- A sliding outlet for spilled culture: drawn out of the cabinet's front by hand, it must empty over a dish or into a 19 mm hose.
- Datum: the front panel's outer face, on the drain axis; distances run inwards.
- It slides on a fixed tube, 16 mm outside, which starts at 14 mm. An O-ring at 18 mm stands up to 16.6 mm across.
- It passes a rubber grommet of 20 mm bore, whose inner face is at 4 mm and whose outer lip stands 1.5 mm proud.
- A plug closes its mouth: stem 16 mm, with an O-ring 17.0 mm across, 9 mm from the cap.
- The sump's wall begins at 61 mm.
- The plug must draw the spout out about 35 mm before it lets go.
- Water, culture, detergent. 400 a year.

Both O-rings run in one bore, so its size settles the order of release. At 16.2 mm the tube's ring is squeezed 0.2 mm, or 13 %, and the plug's 0.4 mm, or 27 %. The plug grips harder and pulls the spout out first.

Acetal slides well on rubber and plastic and does not swell in water. I turn the spout from rod in one chucking and ream the bore for the O-rings. The mouth is chamfered so that the plug's ring enters without being cut.

The outside is 20 mm, to fit the grommet and take the hose. A collar 24 mm across starts at 40 mm, so it meets the grommet after 36 mm of travel. The inner end, at 58 mm, is then at 22 mm, still past the O-ring at 18 mm. A shallow groove near the mouth makes drops fall there instead of running back along the outside.

The part in OpenSCAD (millimetres):

```openscad
// Drain spout.

$fn = 96;

thin = 1.5;
drain_d = 16;

// draws out over a dish, or takes a 19 mm hose
spout_d = 20;
spout_bore = drain_d + 0.2;
spout_l = 58;
spout_out = 36;

spout_ring = [24, 4];        // diameter, width
ring_at = spout_out + 4;
drip_groove = [18.6, 3, 5];  // root diameter, near side, far side

r = spout_d / 2;
b = spout_bore / 2;
ring = spout_ring[0] / 2;
behind = ring_at + spout_ring[1];
root = drip_groove[0] / 2;
near = drip_groove[1];
far = drip_groove[2];

// A solid of revolution about z from its (radius, z) outline.
module turned(points) {
    rotate_extrude() polygon(points);
}

turned([
    [b + 0.8, -thin], [r, -thin],
    [r, near], [root, near], [root, far], [r, far],
    [r, ring_at], [ring, ring_at], [ring, behind], [r, behind],
    [r, spout_l], [b, spout_l], [b, 0]
]);
```
